Beside the bin bay of a street sweeper, behind the right rear wheel, this panel closes the lower flank. Datum: the ground under the rear axle; x rearward, z up, in mm.

- Its inner face lies 461 from the centreline. Two bracket pads, 34 × 50, meet it there at x 251 to 285, z 540 and 815.
- One M5 screw at x = 272, z = 450 goes into a fixed nut behind that face.
- The panel above and ahead has its edge along (256, 120), (256, 875), (372, 1040), (630, 1135). Up to x = 600 this part must lap at least 15 behind that edge, so that no gap shows.
- Fan air is blown into the bay; let some out high up, through openings too narrow for a hand.
- Knocks, stones, washing, sun; painted.

100 a year.

A flat sheet 1 m tall would drum and wave, so the cheek is a shallow tray: 4 mm ABS with a rim turned 19 mm inward. The rim stiffens it and hides the cut edge.

Vacuum forming suits 100 a year, since it needs only one mould half. It asks for draft and soft edges: the rim leans 10°, and the edge of the outer face has a 10 mm radius.

The outline is 401 mm long and 1028 high. It starts at x = 232, 24 mm behind the neighbour's edge, and follows that edge up and rearward with about the same lap. Below, it narrows to a strip.

Four sloping slots, 13 mm wide and about 210 to 280 long, are routed in the upper part after forming. Together they open about 125 cm² for the air.

The bonded brackets leave the face clean. Only two screws show; the first, in a 5.5 mm hole, pins the lower part.

The second screw holds the upper part against knocks. Pads and first screw all lie at x 251 to 285, and the panel runs on to x = 633: with those alone, a push of 20 N at that end would bend the 2 mm aluminium brackets enough to swing it in by about 50 mm, and after only 7 mm its rim strikes the edge of the rear panel. So another M5 screw sits at x = 520, z = 1080, in an 8 mm hole under a 20 mm washer. It has a locking patch and is done up only lightly, which leaves the ABS room to grow in the sun. The frame's designer is asked for what it goes into: a tapped steel spacer, 20 mm across and 36 mm long, welded to the outer face of the frame post there, so that the panel's inner face bears on its end. The lower rear corner, near z = 932, can still flex under a hand; the edge of the rear panel lies about 24 mm behind its rim.

The part in CadQuery (millimetres):

```python
"""Right cheek."""

import math
import cadquery as cq

WALL = 4  # formed ABS panels
CHEEK_Y, CHEEK_DEPTH = 465, 19
CHEEK = [(232, 124), (270, 124), (328, 168), (328, 305), (302, 340), (302, 762), (626, 932), (634, 1160), (360, 1066), (232, 890)]
CHEEK_SLOTS = [((555, 1070), (380, 981)), ((558, 1037), (362, 937)), ((559, 1002), (346, 894)), ((562, 966), (326, 847))]
CHEEK_SCREW = (272, 450)
REAR_SCREW, REAR_HOLE = (520, 1080), 8  # into a spacer on the frame post; the wide hole lets the ABS grow
CLEAR = {3: 3.4, 4: 4.5, 5: 5.5, 6: 6.6, 8: 9, 10: 11, 12: 13.5}


def rounded_outline(y, gap, radius=20):
    """The cheek's outline with round corners, moved inwards by a gap."""
    points, arcs = [cq.Vector(*c) for c in CHEEK], []
    for k, point in enumerate(points):
        before = (point - points[k - 1]).normalized()
        after = (points[(k + 1) % len(points)] - point).normalized()
        turn = math.copysign(radius, before.cross(after).z)
        first, last = cq.Vector(before.y, -before.x), cq.Vector(after.y, -after.x)
        middle = first + last
        centre = point - middle * (turn / (1 + first.dot(last)))
        arcs.append([centre + way * (turn - gap) for way in (first, middle.normalized(), last)])

    profile = cq.Workplane("XZ", origin=(0, y, 0)).moveTo(arcs[-1][2].x, arcs[-1][2].y)
    for start, middle, end in arcs:
        profile = profile.lineTo(start.x, start.y).threePointArc((middle.x, middle.y), (end.x, end.y))
    return profile.close().val()


def cheek_body(inset, depth=CHEEK_DEPTH):
    """A shallow tray with 10 degrees of draft and a round edge."""
    def rim(y):
        gap = (y - CHEEK_Y + CHEEK_DEPTH) * math.tan(math.radians(10)) + inset / math.cos(math.radians(10))
        return rounded_outline(y, gap)
    body = cq.Solid.makeLoft([rim(CHEEK_Y - depth), rim(CHEEK_Y - inset)], True)
    return cq.Workplane(obj=body).faces(">Y").edges().fillet(10 - inset)


def make_right_cheek():
    cheek = cheek_body(0).cut(cheek_body(WALL, CHEEK_DEPTH + 2))
    for a, b in CHEEK_SLOTS:
        slot = (
            cq.Workplane("XZ", origin=(0, CHEEK_Y, 0))
            .center((a[0] + b[0]) / 2, (a[1] + b[1]) / 2)
            .slot2D(math.dist(a, b) + 13, 13, math.degrees(math.atan2(b[1] - a[1], b[0] - a[0])))
            .extrude(6)
        )
        cheek = cheek.cut(slot)
    for centre, diameter in ((CHEEK_SCREW, CLEAR[5]), (REAR_SCREW, REAR_HOLE)):
        hole = cq.Workplane("XZ", origin=(0, CHEEK_Y, 0)).center(*centre).circle(diameter / 2).extrude(WALL)
        cheek = cheek.cut(hole)
    return cheek


result = make_right_cheek()
```
